What we need is the hinge pin for the jaws of a small zinc grapple, two per model and 6,000 a year.

Depths count down from the frame's top face. The upper plate is 0.65 mm thick and drilled 0.85. The jaw's hub, 2.6 high and bored 0.85, fills the space down to 3.45 with 0.1 of play at each end. The lower lug runs from 3.45 to 4.10 and is drilled 0.65; below it is free space.

The hub swings 72 degrees by hand and must stay free. Forcing the jaw shut puts 47 N across the pin. Assembly can press from above, with the lug resting on an anvil, but must not squeeze the two thin plates together. The pin stays in for good, and its top is in plain sight on a black frame.

A rivet upset at its lower end would press the plates together and jam the hub. This one is driven from above and holds in the lower lug alone, which rests on the anvil.

The plain shank, 0.8 across and 3.35 long, passes the upper plate and hub freely. From 3.45 down, exactly where the lug begins, the end is knurled to 0.75 over its crests and bites into the 0.65 hole over the lug's full 0.65. A point 0.2 long, 0.3 across at its tip, draws the three holes into line and comes out below, for 4.3 in all.

The 47 N crosses the shank at the hub's two ends: 47 / 2 / 0.50 = 47 MPa in shear, which is light. Bending governs. With the load spread along the hub and the pin borne at the middle of plate and lug, the moment is 47 / 2 x (0.325 + 0.1 + 2.6 / 4) = 25 N mm, and 25 / 0.050 = 500 MPa. Headed C10C steel yields at about 350 MPa, so a pin of it can take a bend when the jaw is forced. Before it is made, the steel must change to 23MnB4, hardened and tempered after knurling to a yield of at least 640 MPa; the sizes stay.

A domed head, 1.3 across and 0.5 high, covers the 0.85 hole. Blackening matches the frame.

The part in build123d (millimetres):

```python
"""Jaw rivet."""

from build123d import *

LEAD_IN = 0.1  # length of the taper from the shank down to the knurl
KNURL = 0.1  # a pin's knurl is so much larger than its seat
RIVET_D = 0.8
RIVET_SEAT = 0.65
RIVET_POINT = (0.3, 0.2)  # across its tip, long
JAW_RIVET_HEAD, JAW_RIVET = (1.3, 0.5), (3.35, 4.3)


def point_profile(d, long, point):
    """Radius and z round the pointed end of a shank."""
    return [(d / 2, point[1] - long), (point[0] / 2, -long), (0, -long)]


def rivet_profile(head, lengths):
    """A drive rivet from the rim of its dome: the plain shank, then the knurled end, drawn plain over its crests."""
    (plain, long), crest = lengths, RIVET_SEAT + KNURL
    return [(head[0] / 2, 0), (RIVET_D / 2, 0), (RIVET_D / 2, -plain), (crest / 2, -plain - LEAD_IN), *point_profile(crest, long, RIVET_POINT)]


head = JAW_RIVET_HEAD
lengths = JAW_RIVET

top, profile = (0, head[1]), rivet_profile(head, lengths)
with BuildPart() as rivet:
    with BuildSketch(Plane.XZ):
        with BuildLine():
            TangentArc(top, profile[0], tangent=(1, 0))
            Polyline(*profile, top)
        make_face()
    revolve(axis=Axis.Z)

result = rivet.part
```
